Design the gripping face of a vacuum pad for glass. The year's need is 1,200.

It goes on an aluminium disc; datum is the centre of the disc's underside, with heights upward. The disc is 196 mm across up to 9 mm, then 180 mm up to 14 mm. Air leaves through a port 52 mm from the centre, where a round screen, 13 mm across and 2 thick, must be held and stay replaceable.

The pad works between -68 and -78 kPa and must seal on a circle of at least 215 mm. The neighbouring pad's centre is 256 mm away. Each pad holds 75 kg of pane, mostly by friction on clean, dry glass, and the disc must never touch the glass. Air has to reach the port from the whole face once the pad is sucked flat. Expect dust, wash water and glass edges.

Sealing and friction pull the shape two ways: a soft lip finds the glass, but firm rubber has to carry the load. So the lip only seals. It flares to 230 mm, thins to 1.2 mm at its tip, and stands 4 mm ahead of the ribs, so it touches first.

Once sucked down, the pad rests on six ring ribs, 8 mm wide and 2 mm high. They have about 14,500 mm² of face, so 3.0 kN at -78 kPa presses them with 0.2 MPa. Six radial channels, 4 mm wide, cut through the ribs and lead air to the groove at the port.

Under the disc lie 3 mm of rubber plus the ribs. The ring also closes over the disc's 196 mm rim, which backs up the bond.

The screen snaps into a 12.4 mm seat behind an 11.5 mm lip. Nitrile is compression moulded onto the disc; 1,200 a year justify the mould.

The model, in CadQuery:

```python
"""Pad seal. Heights run upward from the tip of the free lip, so the brief's datum, the disc's underside, lies at 9 mm."""

import cadquery as cq

PAD_D = 230
RING_D, RING_TOP, RING_R, RING_FOOT = 206, 23, 4, 11
DISC_D = 180
DISC_UNDER, RIM_D, RIM_TOP = 9, 196, 18
LIP_TIP, LIP_ROOT_D, FACE_LEVEL = 1.2, 196, 6
RIB_LEVEL, RIB_W, RIB_RADII, CHANNEL_W, CHANNELS = 4, 8, (13, 27, 41, 63, 77, 91), 4, 6
PORT_AT = 52
SCREEN_THICK = 2
SCREEN_SEAT = 12.4
SCREEN_LIP = 11.5


def rounded(*corners):
    """A sketch through corners (u, v) or (u, v, radius)."""
    points = [c[:2] for c in corners]
    section = cq.Sketch().polygon(points + points[:1])
    for u, v, radius in (c for c in corners if len(c) == 3):
        section = section.reset().vertices(cq.selectors.NearestToPointSelector((u, v, 0))).fillet(radius)
    return section.reset()


def seal_section():
    return rounded(
        (0, FACE_LEVEL), (LIP_ROOT_D / 2, FACE_LEVEL, RING_R), (PAD_D / 2 - LIP_TIP, 0), (PAD_D / 2, 0), (PAD_D / 2, LIP_TIP),
        (RING_D / 2, RING_FOOT, RING_R), (RING_D / 2, RING_TOP, RING_R), (DISC_D / 2, RING_TOP), (DISC_D / 2, RIM_TOP),
        (RIM_D / 2, RIM_TOP), (RIM_D / 2, DISC_UNDER), (0, DISC_UNDER))


seal = cq.Workplane("XZ").placeSketch(seal_section()).revolve(360, (0, 0, 0), (0, 1, 0))

# ribs bear on the glass, and channels lead the air between them
rib_plane = cq.Workplane("XY", origin=(0, 0, RIB_LEVEL))
channels = rib_plane.polarArray(LIP_ROOT_D / 4, 0, 360, CHANNELS).box(
    LIP_ROOT_D / 2, CHANNEL_W, FACE_LEVEL - RIB_LEVEL, centered=(True, True, False))
for radius in RIB_RADII:
    rib = (
        cq.Workplane("XY", origin=(0, 0, RIB_LEVEL))
        .circle(radius + RIB_W / 2)
        .circle(radius - RIB_W / 2)
        .extrude(FACE_LEVEL - RIB_LEVEL)
    )
    seal = seal.union(rib.cut(channels))

port = (
    cq.Workplane("XY", origin=(0, PORT_AT, DISC_UNDER))
    .circle(SCREEN_LIP / 2)
    .extrude(-DISC_UNDER)
    .union(cq.Workplane("XY", origin=(0, PORT_AT, DISC_UNDER)).circle(SCREEN_SEAT / 2).extrude(-SCREEN_THICK))
)
seal = seal.cut(port)  # a lip keeps the screen in

result = seal
```
